This piece joins a desk lamp's upright tube to its base plate and lets the mains cord in. Heights count from the plate's top. An M6 screw comes up the axis from below and reaches 6.6 mm. The tube, 12 mm outside and 9 inside, stands on the same axis with its end at 19 mm. A cord grip with an M10 x 1 thread 4 mm long enters level at 12.5 mm, 88.6 degrees round from the plate's outward radius. The flat cord, 5.4 x 3.4 mm, must turn from the grip up into the tube. Misuse of the lamp bends the joint with up to 10 N m in the plane of that radius, and the tube must neither rock nor turn. We build 20,000 a year for indoor use.

Everything here is round or a cross hole, so I turn it from 16 mm free-cutting steel bar, 35 mm long, and tap the cross holes in a jig.

From the top, a 12.2 mm seat runs 16 mm down and ends in a ledge at the tube's height. The 0.1 mm gap all round takes retaining compound. An M4 set screw at 27 mm, in the 1.9 mm wall, helps hold the tube; it is tightened only once.

Below the ledge a 10.5 mm pocket gives the cord room to turn upward. The 7 mm floor is threaded M6 and keeps the screw's tip out of the pocket. Even at the grip's hole and the set screw's, 10 N m gives under 50 MPa. The outside is powder coated, with the fits masked.

The model, in FreeCAD:

```python
"""Collar."""

import FreeCAD as App
import Part
from FreeCAD import Vector

EDGE = 0.4                          # broken edges
LAMP_M = 10
COLLAR_D, COLLAR_H = 16, 35
SEAT_D, SEAT_DEPTH = 12.2, 16       # takes the post's bare foot and retaining compound
POCKET_D = 10.5                     # where the cord turns up into the post
FOOT_M, FOOT_DEPTH = 6, 7           # thread for the base screw
SET_M, SET_Z, SET_ANGLE = 4, 27, -35        # set once; the wall gives it half a diameter of thread
GRIP_Z, GRIP_ANGLE = 12.5, 88.6             # M10 x 1 for the cord grip


def radial(z, angle):
    """A placement at height z that faces outward at the given angle."""
    turn = App.Rotation(Vector(0, 0, 1), angle)
    tip = App.Rotation(Vector(0, 1, 0), 90)
    return App.Placement(Vector(0, 0, z), turn.multiply(tip))


body = Part.makeCylinder(COLLAR_D / 2, COLLAR_H)
top_edges = [e for e in body.Edges if e.CenterOfMass.z > COLLAR_H - EDGE]
body = body.makeChamfer(EDGE, top_edges)

seat = Part.makeCylinder(SEAT_D / 2, SEAT_DEPTH, Vector(0, 0, COLLAR_H - SEAT_DEPTH))
pocket = Part.makeCylinder(POCKET_D / 2, COLLAR_H - FOOT_DEPTH, Vector(0, 0, FOOT_DEPTH))
foot = Part.makeCylinder(FOOT_M / 2, COLLAR_H)
result = body.cut(seat).cut(pocket).cut(foot)

for m, z, angle in ((SET_M, SET_Z, SET_ANGLE), (LAMP_M, GRIP_Z, GRIP_ANGLE)):
    hole = Part.makeCylinder(m / 2, COLLAR_D)
    hole.Placement = radial(z, angle)
    result = result.cut(hole)

result = result.removeSplitter()
Part.show(result)
```
